- Moving jaw of a key-ring wrench. It also taps tacks and pulls those with shanks up to 2 mm.
- Datum: its gripping face, where the rod's axis crosses it.
- Rod: hardened steel, square to the face, entering 4.2 mm. The end is 3.45 mm in diameter, knurled for 2.6 mm, then has a ring groove 0.8 mm wide and 2.8 mm in diameter. It must neither pull out nor turn.
- Fixed jaw opposite: 6 mm thick, reaching 12.2 mm to the gripping side. On the other side a horn reaches 7.7 mm, and hammer blows must not land on it.
- Load: 260 N pushing the face away from the fixed jaw, up to 10.7 mm from the axis.
- Sweat, rain and loose keys; a bright look is wanted.
- Quantity: 50,000 a year.

Zinc is die cast round the finished rod. It fills the knurl, which stops turning, and the ring groove, which takes the pull, so no fastener is needed. Chrome plating gives the bright surface.

The head is 6 mm thick to match the fixed jaw and 6 mm deep, which leaves 1.8 mm behind the rod. The walls beside the rod are the weak place and set the depth: 260 x 10.7 = 2,780 N mm on 2.55 x 6² / 6 = 15.3 mm³ gives about 180 MPa, under zinc's yield of 230 MPa or more. A head 5 mm deep would have only 2.55 x 5² / 6 = 10.6 mm³ there and see about 260 MPa, some 14% over yield. Samples must still be load tested.

The nose reaches 12.2 mm, as the fixed jaw does, and tapers to 1 mm at the tip to slip under a tack. Its V notch narrows from 3.8 to 0.7 mm, so a 2 mm shank wedges inside. The poll reaches 8.1 mm, 0.4 mm ahead of the horn, with rounded corners.

The sides have 1.5 degrees of draft from the middle. Shallow grooves and a recess mark both faces.

The model, in FreeCAD:

```python
"""Hammer head."""

import math

import FreeCAD as App
import Part
from FreeCAD import Vector

THICK = 6
DRAFT_OUT = 1.5
EDGE_R = 0.3
GROOVE_W, GROOVE_DEPTH, GROOVE_PITCH, GROOVE_R, GROOVE_DRAFT = 1.1, 0.25, 2, 0.4, 25
REACH = 12.2
HORN_Y = 7.7
HEAD_H, POLL_Y = 6, HORN_Y + 0.4  # deep for the walls beside the rod; the poll strikes ahead of the horn
HEAD_OUTLINE = [  # x, y, corner radius
    (0, POLL_Y, 2), (0, -REACH, 0.4), (1, -REACH, 0.6),  # gripping face and nose
    (HEAD_H, -2.3, 2), (HEAD_H, 5.4, 0.6), (4.1, 6.4, 1.5), (3.8, POLL_Y, 1)]  # back and poll
GROOVE_MID_Y, GROOVE_L = 3.7, 3.7
RECESS_AT, RECESS_W, RECESS_L, RECESS_R = (1.8, -3), 1.8, 6.2, 0.7
CLAW_DEPTH, CLAW_MOUTH, CLAW_ROOT = 2.3, 3.8, 0.7
BLANK_D = 3.45  # diameter of the rod's end
ROD_END = 4.2  # the end that the head is cast round
ANCHOR_KNURL = 2.6  # straight knurl that keys the head against turning
ANCHOR_D, ANCHOR_W = 2.8, 0.8  # ring groove behind it that takes the jaw's pull


def corner_arcs(outline, inset, z):
    """Rounded corners of a counterclockwise outline, set inward at height z."""
    arcs = []
    for i, (x, y, radius) in enumerate(outline):
        x0, y0, _ = outline[i - 1]
        x1, y1, _ = outline[(i + 1) % len(outline)]
        corner = Vector(x, y, z)
        before = Vector(x - x0, y - y0, 0).normalize()
        after = Vector(x1 - x, y1 - y, 0).normalize()
        bisector = (after - before).normalize()
        centre = corner + bisector * (radius / math.cos(before.getAngle(after) / 2))
        # negative at an inside corner, whose radius grows with the inset
        r = math.copysign(radius, before.cross(after).z) - inset
        arcs.append(Part.ArcOfCircle(
            centre + Vector(before.y, -before.x, 0) * r,
            centre - bisector * abs(r),
            centre + Vector(after.y, -after.x, 0) * r))
    return arcs


def drafted(outline, height, draft):
    """Solid that rises from the XY plane and narrows by the draft angle."""
    foot = corner_arcs(outline, 0, 0)
    top = corner_arcs(outline, height * math.tan(math.radians(draft)), height)
    faces = []
    for i, (low, high) in enumerate(zip(foot, top)):
        rise = Part.LineSegment(low.StartPoint, high.StartPoint).toShape()
        angle = math.degrees(low.LastParameter - low.FirstParameter)
        faces.append(rise.revolve(low.Center, low.Axis, angle))
        faces.append(Part.Face(Part.makePolygon([
            foot[i - 1].EndPoint, low.StartPoint, high.StartPoint,
            top[i - 1].EndPoint, foot[i - 1].EndPoint])))
    for arcs in (foot, top):
        edges = []
        for i, arc in enumerate(arcs):
            edges.append(Part.LineSegment(arcs[i - 1].EndPoint, arc.StartPoint).toShape())
            edges.append(arc.toShape())
        faces.append(Part.Face(Part.Wire(edges)))
    return Part.Solid(Part.Shell(faces))


def pocket(x, y, width, length, radius):
    """Cutter for a shallow drafted pocket in the face at THICK / 2."""
    outline = [
        (x - width / 2, y - length / 2, radius), (x + width / 2, y - length / 2, radius),
        (x + width / 2, y + length / 2, radius), (x - width / 2, y + length / 2, radius)]
    cutter = drafted(outline, GROOVE_DEPTH, GROOVE_DRAFT)
    return cutter.mirror(Vector(0, 0, 0), Vector(0, 0, 1)).translated(Vector(0, 0, THICK / 2))


def inside_corner(arc, depth=1):
    """Gap to clear at an inside corner, and the piece with a rounded rim that fills it."""
    height, draft = THICK / 2, math.radians(DRAFT_OUT)
    outward = (arc.StartPoint - arc.Center).normalize()
    angle = math.degrees(arc.LastParameter - arc.FirstParameter)
    rim_r = arc.Radius + (height - EDGE_R) * math.tan(draft) + EDGE_R / math.cos(draft)

    def at(r, z):
        return arc.Center + outward * r + Vector(0, 0, z)

    def on_rim(turn):
        return at(rim_r - EDGE_R * math.sin(turn), height - EDGE_R + EDGE_R * math.cos(turn))

    near, far = arc.Radius - EDGE_R, arc.Radius + depth
    gap = Part.Face(Part.makePolygon([
        at(near, 0), at(far, 0), at(far, height), at(near, height), at(near, 0)]))
    sweep = math.pi / 2 - draft
    filling = Part.Face(Part.Wire([
        *Part.makePolygon([
            on_rim(sweep), at(arc.Radius, 0), at(far, 0), at(far, height), on_rim(0)]).Edges,
        Part.Arc(on_rim(0), on_rim(sweep / 2), on_rim(sweep)).toShape(),
    ]))
    return [face.revolve(arc.Center, arc.Axis, angle) for face in (gap, filling)]


def half_body(outline):
    """One side of a casting: drafted from the parting, with a rounded rim."""
    body = drafted(outline, THICK / 2, DRAFT_OUT)
    # inside corners turn clockwise; their rims are revolved, the others filleted
    corners = [inside_corner(arc) for arc in corner_arcs(outline, 0, 0) if arc.Axis.z < 0]
    for gap, _ in corners:
        body = body.cut(gap).Solids[0]
    rim = [
        e for e in body.Edges
        if all(abs(v.Z - THICK / 2) < 1e-5 for v in e.Vertexes)
        and not any(gap.isInside(e.CenterOfMass, 1e-5, True) for gap, _ in corners)]
    body = body.makeFillet(EDGE_R, rim)
    for _, filling in corners:
        body = body.fuse(filling)
    return body.removeSplitter()


def rod_in_head(beyond=1):
    """The rod's end along x, running on out of the gripping face."""
    groove_end = ANCHOR_KNURL + ANCHOR_W
    shoulder = ANCHOR_D / 2 + EDGE_R
    bend = EDGE_R * math.sqrt(0.5)
    start = Vector(ANCHOR_KNURL, shoulder, 0)
    floor_start = Vector(ANCHOR_KNURL + EDGE_R, ANCHOR_D / 2, 0)
    floor_end = Vector(groove_end - EDGE_R, ANCHOR_D / 2, 0)
    end = Vector(groove_end, shoulder, 0)
    profile = Part.Wire([
        *Part.makePolygon([
            Vector(-beyond, 0, 0),
            Vector(-beyond, BLANK_D / 2, 0),
            Vector(ANCHOR_KNURL, BLANK_D / 2, 0),
            start]).Edges,
        Part.Arc(start, Vector(floor_start.x - bend, shoulder - bend, 0), floor_start).toShape(),
        Part.LineSegment(floor_start, floor_end).toShape(),
        Part.Arc(floor_end, Vector(floor_end.x + bend, shoulder - bend, 0), end).toShape(),
        *Part.makePolygon([
            end,
            Vector(groove_end, BLANK_D / 2, 0),
            Vector(ROD_END, BLANK_D / 2, 0),
            Vector(ROD_END, 0, 0),
            Vector(-beyond, 0, 0)]).Edges,
    ])
    return Part.Face(profile).revolve(Vector(0, 0, 0), Vector(1, 0, 0), 360)


def head_casting():
    half = half_body(HEAD_OUTLINE)
    for i in (-1, 0, 1):
        half = half.cut(pocket(
            0, GROOVE_MID_Y + i * GROOVE_PITCH, 2 * GROOVE_L, GROOVE_W, GROOVE_R))
    half = half.cut(pocket(*RECESS_AT, RECESS_W, RECESS_L, RECESS_R))
    return half.fuse(half.mirror(Vector(0, 0, 0), Vector(0, 0, 1)))


def claw_notch(beyond=1):
    """The wedge that forks the nose, running on past its tip."""
    wide = CLAW_MOUTH + (CLAW_MOUTH - CLAW_ROOT) * beyond / CLAW_DEPTH
    x, root_y = -HEAD_H / 2, CLAW_DEPTH - REACH
    wedge = Part.Face(Part.makePolygon([
        Vector(x, -REACH - beyond, -wide / 2),
        Vector(x, root_y, -CLAW_ROOT / 2),
        Vector(x, root_y, CLAW_ROOT / 2),
        Vector(x, -REACH - beyond, wide / 2),
        Vector(x, -REACH - beyond, -wide / 2),
    ])).extrude(Vector(HEAD_H, 0, 0))
    root = [
        e for e in wedge.Edges
        if all(abs(v.Y - root_y) < 1e-5 for v in e.Vertexes)
        and abs(e.Vertexes[0].X - e.Vertexes[1].X) > 1]
    return wedge.makeFillet(EDGE_R, root)


result = head_casting().cut(claw_notch()).cut(rod_in_head())
Part.show(result)
```
